A forearm's roll joint needs a body that holds motor, brake and bearing in line behind its reducer. Distances run rearward from the reducer's back face.

- Reducer: 60 mm across, with a 46 mm recess 2.3 mm deep; six M3 screws on a 53 mm circle pass through it.
- These screws end in the forearm's ring, bored 46 mm, whose face lies at 3 mm.
- Front bearing 15 × 24 × 5, from -0.5 to 4.5 mm.
- Stator 40 mm across, stack from 8.5 to 16.5 mm; windings 37 mm across, from 5 to 20 mm.
- End shield, 41 mm across, rests at 20.5 mm.
- Brake, 41 mm across, with two opposite radial M3 threads at 26.25 mm.
- Servo drive, 39 mm across; its spacers stand on the brake from 30 to 39 mm and carry the end cap.
- End cap: 41 mm spigot; its rim starts at 43 mm.
- Joint torque 17 N m peak; dry, under a cover.
- 100 a year.

Bearing and stator must share one axis, so I make this a single turned piece of 6061 bar. Every bore gets smaller from the rear forward: 41.03 mm for shield and brake, 40.05 for the stator, 38.5 where the stack stops, 24.03 for the bearing and 21.03 at its lip. All of them can then be cut from the motor end in one chucking. The small clearances leave room for retaining compound.

Outside, a 45.97 mm barrel fits both the reducer's recess and the ring. A flange 60 mm across and 3 mm thick is clamped between the two by the six screws, so it needs only 3.4 mm clearance holes and no threads. The wall is 3 mm round the stator and 2.5 mm round the brake, which is enough to sink the two brake screws below the surface, clear of the ring's bore. The barrel ends 0.2 mm short of the cap's rim, so the cap seats on the parts inside and not on the housing.

The model, in build123d:

```python
"""Housing 14. z runs rearward, and the reducer's back face lies at z = 27."""

import math
from dataclasses import dataclass
from build123d import *

SLIP = 0.03
BOND = 0.05
LEAD_IN = 0.5
CLEAR = {2.5: 2.9, 3: 3.4, 4: 4.5, 5: 5.5, 6: 6.6, 8: 9, 10: 11}  # ISO 273 medium
SUNK_HEAD = 2.24  # ISO 10642: head over thread
BEARINGS = {"6800": (10, 19, 5), "6801": (12, 21, 5), "6802": (15, 24, 5), "6803": (17, 26, 5),
            "6804": (20, 32, 7), "6805": (25, 37, 7), "6807": (35, 47, 7), "6808": (40, 52, 7),
            "6702": (15, 21, 4), "6703": (17, 23, 4), "6704": (20, 27, 4), "6707": (35, 44, 5), "6708": (40, 50, 6)}
WAVE_WASHER = (0.25, 1, 0.2)  # strip, fitted height, how far it is drawn into what it presses
ARM_PLUG = 7.5


@dataclass(frozen=True)
class Module:
    size: int  # strain wave frame size
    ratio: int
    case: tuple  # diameter, length, bolt circle, screw, screws
    output: tuple  # diameter, pilot bore, bolt circle, screw, screws, dowel
    motor: tuple  # diameter, stack, length over windings, stator bore, rotor bore, bare rim
    bearings: tuple  # rotor shaft's front, output shaft, rotor shaft's rear
    barrel: float
    flange: float
    brake_length: float
    drive_length: float
    bore: float
    plug: float
    lead: float  # over a phase lead's insulation
    stub: float  # how far the output shaft stands out behind the end cap
    torques: tuple  # N m: motor, brake, joint rated, joint peak
    grams: tuple  # reducer, motor, brake, drive

    def __post_init__(self):
        length, journal, rear = self.case[1], BEARINGS[self.bearings[0]], BEARINGS[self.bearings[1]]
        wall_z = length - SPIGOT + journal[2] + 1.5
        stack_z = wall_z + END_GAP + (self.motor[2] - self.motor[1]) / 2
        rotor, shield_z = (stack_z - END_GAP, stack_z + self.motor[1] + END_GAP), wall_z + self.motor[2] + 2 * END_GAP
        tail = BEARINGS[self.bearings[2]][2] + WAVE_WASHER[1]
        brake_z = max(shield_z + SHIELD, rotor[1] + END_GAP + tail)
        cap_z, bay, lead_way = brake_z + self.brake_length + self.drive_length, self.motor[0] + 1, round(3.3 * self.lead + 1.3, 1)
        vars(self).update(pitch_d=2.54 * self.size, journal=journal[0], flat=journal[0] / 2 - 0.5, shaft_d=rear[0], wave=(length - 11, length - SPIGOT - 0.6),
                          seat_z=length + self.flange, wall_z=wall_z, stack_z=stack_z, rotor=rotor, shield_z=shield_z, front_z=wall_z - journal[2], tail_z=brake_z - tail,
                          brake_z=brake_z, drive_z=brake_z + self.brake_length, cap_z=cap_z, length=cap_z + rear[2] + 1,
                          bay=bay, lead_way=lead_way, lead_r=(bay - lead_way) / 2 - 1.6, port_circle=bay - self.plug - 3.5, port_z=cap_z - 3.5)


SPIGOT = 2
CAP_RIM = 2
END_GAP, SHIELD, CAP_PLAY = 0.5, 1.5, 0.2  # beside windings and rotor; the end shield's plate; between the cap's flange and the housing
M14 = Module(14, 80, (60, 27, 53, 3, 6), (42, 14, 28, 4, 4, 3), (40, 8, 15, 25.5, 17, 1.5), ("6802", "6800", "6702"), 46, 3, 7.5, 9, 8, ARM_PLUG, 1, 0,
             (0.1, 0.15, 5.6, 17), (300, 75, 45, 15))
PORT_ANGLES = (60, 180, 300)
BRAKE_SCREW_SUNK = 0.35
SHIELD, SHIELD_BLEND = [(46, 1283, 14), (104, 1386, 10)], 4
PZ = Vector(0, 0, 1)
ON_BASE = (Align.CENTER, Align.CENTER, Align.MIN)


def polar(r, angle, z=0.0):
    return (r * math.cos(math.radians(angle)), r * math.sin(math.radians(angle)), z)


def bolt_circle(d, count, z=0.0, first=None):
    """Points on a circle; they straddle the x axis unless the first one's angle is given."""
    return [polar(d / 2, (180 / count if first is None else first) + 360 * k / count, z) for k in range(count)]


def bosses(points, along, d, length, mode=Mode.ADD):
    with Locations([Plane(p, z_dir=along) for p in points]):
        Cylinder(d / 2, length, align=ON_BASE, mode=mode)


def holes(points, along, d, depth):
    bosses(points, along, d, depth, Mode.SUBTRACT)


def countersunk(points, along, size, depth, sunk=0.0):
    with Locations([Plane(p, z_dir=-along) for p in points]):
        CounterSinkHole(CLEAR[size] / 2, SUNK_HEAD * size / 2 + sunk, depth, 90)


def outline(points, radius=0.0, plane=Plane.XY):
    """A polygon with rounded corners; a point's third number is its own radius."""
    flat = [p[:2] for p in points]
    area = sum(a[0] * b[1] - a[1] * b[0] for a, b in zip(flat, flat[1:] + flat[:1]))
    with BuildSketch(plane) as sketch:
        Polygon(*(flat if area > 0 else flat[::-1]), align=None)
        for u, v, *own in points:
            if r := own[0] if own else radius:
                fillet(sketch.vertices().sort_by_distance((u, v, 0))[0], r)
    return sketch.sketch


def turned(profile, mode=Mode.ADD):
    """Revolves (radius, z) points about z."""
    revolve(outline(profile, plane=Plane.XZ), Axis.Z, mode=mode)


def bearing_seat(name):
    """Bore and depth for an outer ring, which is set in retaining compound."""
    _, outer, width = BEARINGS[name]
    return outer + SLIP, width


def case_holes(m, z=0.0):
    return bolt_circle(m.case[2], m.case[4], z)


def side_ports(m):
    """Plug holes through the barrel, each one's place and its way in. Only a module with a stub has them; this one has none."""
    return [(polar(m.barrel / 2, angle, m.port_z), -Vector(polar(1, angle))) for angle in PORT_ANGLES if m.stub]


def brake_screws(m):
    """Each screw's place on the barrel, and its way in."""
    return [(polar(m.barrel / 2, angle, m.brake_z + m.brake_length / 2), -Vector(polar(1, angle))) for angle in (90, 270)]


def housing_profile(m):
    """Bored in steps from the rear: the bay for shield, brake and drive, the stator's seat, and the front bearing's seat with its shoulder."""
    length, (seat, _), (stator, *_, rim) = m.case[1], bearing_seat(m.bearings[0]), m.motor
    nose, end, r, bore, bay, c = length - SPIGOT, m.length - CAP_RIM - CAP_PLAY, (m.barrel - SLIP) / 2, (stator + BOND) / 2, (m.bay + SLIP) / 2, LEAD_IN
    outside = [(r - c, nose), (r, nose + c), (r, length), (m.case[0] / 2, length), (m.case[0] / 2, m.seat_z), (r, m.seat_z), (r, end - c), (r - c, end)]
    inside = [(seat / 2 - 1.5, nose), (seat / 2 - 1.5, m.front_z), (seat / 2, m.front_z), (seat / 2, m.wall_z - c), (seat / 2 + c, m.wall_z),
              (stator / 2 - rim / 2, m.wall_z), (stator / 2 - rim / 2, m.stack_z), (bore, m.stack_z), (bore, m.shield_z), (bay, m.shield_z), (bay, end - c), (bay + c, end)]
    return outside, inside


def lathe_part(profile):
    outside, inside = profile
    turned([*outside, *reversed(inside)])


m = M14

with BuildPart() as housing:
    lathe_part(housing_profile(m))
    holes(case_holes(m, m.case[1]), PZ, CLEAR[m.case[3]], m.flange)
    for at, way in brake_screws(m):
        countersunk([at], way, 3, 8, BRAKE_SCREW_SUNK)
    for at, way in side_ports(m):
        holes([at], way, m.plug - 1, 8)

result = housing.part
```
